Two 1.5 mm leads run from a brake coil out through the side of a cast cover. This piece guides them and fills the opening. All distances are from the motor's rear face, in mm.

The coil sits in a steel body 47.9 across, with a slot 5 wide from 9.5 to 16 at the leads' side, where this piece is potted in. The slot is 6 deep from the rim inward. The cover slides on afterwards, toward the motor. It is 55 across outside and 51.6 inside at its rim, narrowing to 50 at 16. Its notch is open at the rim, 5.6 wide there and 4.8 at the rounded end, whose centre is at 12. The motor has a raised ring, 51.4 across, up to 1.2.

The leads leave at 12 and get bent by hand. Nothing may fall out when the cover is off. IP30, 3,000 a year.

The notch must stay open at the rim, or the leads would have to be threaded through the cover each time. So the piece has to close the whole notch as well as guide the leads.

I mould it in NBR. A round tube 5 mm across sits 4 mm deep in the slot, where the potting holds it, and stands 10 mm out of the cover so that the leads bend gently. Its 3.2 mm bore takes the two leads side by side.

Below the tube a tongue fills the notch, flush with the cover's outside. It is 0.2 mm wider than the notch, so the rubber is squeezed tight, and it widens toward the rim as the notch does, so the cover slides on easily. Its back is stepped to clear the motor's ring. A lip 8 mm wide and 0.9 thick lies behind the cover's wall and keeps the tongue from being pulled outward.

The model, in CadQuery:

```python
"""Lead sleeve."""

import math
import cadquery as cq

EDGE = 0.3  # the lip starts this far above the motor's ring and ends this far short of the steel body's end
STOCK = 0.5
BRAKE_SPIGOT_L = 1.2
LEAD_Z = 12
SLEEVE_D, SLEEVE_BORE, SLEEVE_OUT = 5, 3.2, 10
SLEEVE_ROOT_R, SLEEVE_LIP_W, SLEEVE_LIP_T = 20, 8, 0.9
COVER_D = 55
COVER_DRAFT = 0.5
COVER_BORE = 51.6
COVER_CORE_DRAFT = 2
COVER_PLAY = 0.2  # the cover's play on diameter round the motor's raised ring; its rim also stands this far off the motor's rear face
YOKE_D = 48
YOKE_L = 16


def tan(angle):
    return math.tan(math.radians(angle))


def half_section(outside, inside):
    """The half section of a turned piece, from (diameter, z) steps, to be revolved about z."""
    points = [(d / 2, z) for d, z in outside + inside[::-1]]
    return cq.Workplane("XZ").polyline(points).close()


def lead_notch(width):
    """The leads' way through the cover's wall. It is open to the rim, so the cover slides on over the sleeve."""
    foot = width / 2 + (LEAD_Z + STOCK) * tan(COVER_CORE_DRAFT)
    return (
        cq.Workplane("YZ", origin=(-SLEEVE_ROOT_R, 0, 0))
        .polyline([(-foot, -STOCK), (foot, -STOCK), (width / 2, LEAD_Z), (-width / 2, LEAD_Z)])
        .close()
        .extrude(-COVER_D / 2)
        .moveTo(0, LEAD_Z)
        .circle(width / 2)
        .extrude(-COVER_D / 2)
    )


SLEEVE_LIP_Z = BRAKE_SPIGOT_L + EDGE
SLEEVE_BACK = [(COVER_BORE, COVER_PLAY), (COVER_BORE, SLEEVE_LIP_Z), (YOKE_D, SLEEVE_LIP_Z), (YOKE_D, LEAD_Z)]  # it clears the motor's raised ring and lies on the coil's steel body

wall = (
    half_section([(COVER_D, COVER_PLAY), (COVER_D - 2 * LEAD_Z * tan(COVER_DRAFT), LEAD_Z)], SLEEVE_BACK)
    .revolve(360, (0, 0, 0), (0, 1, 0))
    .intersect(lead_notch(SLEEVE_D))
)

lip = (
    cq.Workplane("XY", origin=(0, 0, SLEEVE_LIP_Z))
    .circle(YOKE_D / 2 + SLEEVE_LIP_T)
    .circle(YOKE_D / 2)
    .extrude(YOKE_L - EDGE - SLEEVE_LIP_Z)
    .intersect(
        cq.Workplane("XY", origin=(-COVER_D, 0, 0))
        .box(COVER_D, SLEEVE_LIP_W, YOKE_L, centered=(False, True, False))
    )
)

tube = (
    cq.Workplane("YZ", origin=(-SLEEVE_ROOT_R, 0, LEAD_Z))
    .circle(SLEEVE_D / 2)
    .extrude(SLEEVE_ROOT_R - COVER_D / 2 - SLEEVE_OUT)
)

sleeve = (
    wall.union(lip)
    .union(tube)
    .faces("<X")
    .workplane(centerOption="CenterOfMass")
    .hole(SLEEVE_BORE)
)

result = sleeve
```
